- The lowest tread of a stepladder, where a shoe lands on every climb, sometimes wet.
- It spans two channel rails that lean back 17° and inward 3.6° each. The gap between a rail's front and rear flanges is 73.4 mm, square to the rail.
- Datum: the middle of the front rivet line. The front 5 mm rivets are 485 mm apart. The rear ones are 482 mm apart and 22.3 mm higher up the slope. Each rail's side wall begins 14 mm outside the rivets.
- A foot brace is fixed behind the front face with a 4.8 mm rivet, 92 mm to each side on the front rivet line.
- The tread must be level and at least 76.2 mm deep.
- Load: 1,000 N on the middle 90 mm. No yield at 1.5 times, no collapse at four times.
- 100,000 a year.

A tread with two legs, one against each rail flange, takes rivets front and back and cannot roll. That is a constant section, so I extrude it in 6061-T6 and saw it to length, about 510 mm at the bottom edge, with the ends cut to the 3.6° flare.

Over the legs it measures 73.1 mm, which leaves 0.3 mm to slide in. The tread runs 17° off square to the legs, so it lies level. It is 73.1/cos 17° = 76.4 mm deep, or 76.2 mm over its rounded edges.

The legs are 1.9 mm thick and 34 mm high, with 6 x 3 mm lips at the bottom, where bending stress is highest. I estimate 1,845 mm³ of section modulus. At four times load, 4,000 x (485/4 - 90/8)/1,845 = 238 MPa, just under the yield of 240, without counting the braces.

The 2.4 mm tread has three bands of shallow flutes for grip, and two grooves with a bead under each to keep the wall thick.

The model, in CadQuery:

```python
"""Step 1."""

from math import cos, radians, sin, tan
import cadquery as cq

FRONT_BASE = 555
FRONT_LEAN, FLARE = 17, 3.6
FRONT_WEB = 79.4
GAUGE = 17  # from the web to the line of rivets in a flange
RAIL_WALL = 3
FIRST_STEP = 289
STEP_FACE, STEP_RIVET_DROP = 34, 13
STEP_LIP, STEP_PLAY = (6, 3), 0.3  # width and thickness of the legs' return lips; play between the rail's flanges
FLUTE_PITCH, FLUTE_DEPTH, FLUTES, BAND_PITCH, GROOVE = 5, 0.7, 4, 25, (2.5, 1.8)
TREAD_WALL, RUNG_WALL, RUNG_CORNER, RUNG_END = 2.4, 1.9, 0.6, 11.5  # RUNG_END: length past the rivets
STRUT_RIVET_X = 92
RIVET_HOLE, BLIND_HOLE = 5.2, 4.9
TAPER, SIDES = tan(radians(FLARE)), (1, -1)

STEP_DEPTH = FRONT_WEB - 2 * RAIL_WALL - STEP_PLAY
STEP_RISE = STEP_DEPTH * tan(radians(FRONT_LEAN))  # of its rear edge, up the slope
RIVET_X = FRONT_BASE / 2 - GAUGE * cos(radians(FLARE)) - FIRST_STEP * sin(radians(FLARE))

# A lipped channel with its legs along the rail flanges and a level, fluted tread; the origin is at the front rivets.
top, hem, under = STEP_RIVET_DROP, STEP_RIVET_DROP - STEP_FACE, STEP_RIVET_DROP - TREAD_WALL / cos(radians(FRONT_LEAN))
tip, lip = RUNG_WALL + STEP_LIP[0], hem + STEP_LIP[1]
lipped = [(0, top), (0, hem), (tip, hem), (tip, lip), (RUNG_WALL, lip), (RUNG_WALL, under)]
corners = lipped + [(STEP_DEPTH - y, z) for y, z in lipped[::-1]]
corners = [(y, z + y * STEP_RISE / STEP_DEPTH) for y, z in corners]
section = cq.Sketch().polygon(corners + corners[:1]).vertices().fillet(RUNG_CORNER)

wave = [((k - FLUTES) * FLUTE_PITCH / 2, -FLUTE_DEPTH * (k % 2)) for k in range(2 * FLUTES + 1)]
left, right = wave[0][0] - 2, wave[-1][0] + 2
outline = [(left, 0), *wave, (right, 0), (right, 4), (left, 4)]
band = cq.Sketch().polygon(outline + outline[:1]).vertices().fillet(2 * FLUTE_DEPTH)

# across the tread, from the middle of its top
tread = cq.Plane(
    origin=(-FRONT_BASE / 2, STEP_DEPTH / 2, top + STEP_RISE / 2),
    xDir=(0, cos(radians(FRONT_LEAN)), sin(radians(FRONT_LEAN))),
    normal=(1, 0, 0),
)
flutes = (
    cq.Workplane(tread)
    .placeSketch(*[band.moved(cq.Location(cq.Vector(k * BAND_PITCH, 0, 0))) for k in (-1, 0, 1)])
    .extrude(FRONT_BASE)
)
# a bead under each groove
beads = (
    cq.Workplane(tread)
    .center(0, -TREAD_WALL)
    .rarray(BAND_PITCH, 1, 2, 1)
    .slot2D(2 * GROOVE[0], TREAD_WALL)
    .extrude(FRONT_BASE)
)
grooves = (
    cq.Workplane(tread)
    .rarray(BAND_PITCH, 1, 2, 1)
    .rect(GROOVE[0], 2 * GROOVE[1])
    .extrude(FRONT_BASE)
    .edges("|X")
    .fillet(RUNG_CORNER)
)
step = (
    cq.Workplane("YZ", origin=(-FRONT_BASE / 2, 0, 0))
    .placeSketch(section)
    .extrude(FRONT_BASE)
    .cut(flutes)
    .union(beads)
    .cut(grooves)
)

# Both ends are sawn to the flare of the rails.
end, flare = RIVET_X + RUNG_END, FRONT_WEB * TAPER
between_ends = (
    cq.Workplane("XZ", origin=(0, FRONT_WEB, 0))
    .polyline([
        (-end - flare, -FRONT_WEB),
        (end + flare, -FRONT_WEB),
        (end - flare, FRONT_WEB),
        (-end + flare, FRONT_WEB),
    ])
    .close()
    .extrude(2 * FRONT_WEB)
)
step = step.intersect(between_ends)

# rivet holes in the front leg, the rear leg, and for the struts of the feet
rear_x, rear_z = RIVET_X - STEP_RISE * sin(radians(FLARE)), STEP_RISE * cos(radians(FLARE))
for x, y, z, d in [
    (RIVET_X, 0, 0, RIVET_HOLE),
    (rear_x, STEP_DEPTH, rear_z, RIVET_HOLE),
    (STRUT_RIVET_X, 0, 0, BLIND_HOLE),
]:
    holes = (
        cq.Workplane("XZ", origin=(0, y + RUNG_WALL, 0))
        .pushPoints([(side * x, z) for side in SIDES])
        .circle(d / 2)
        .extrude(2 * RUNG_WALL)
    )
    step = step.cut(holes)

result = step
```
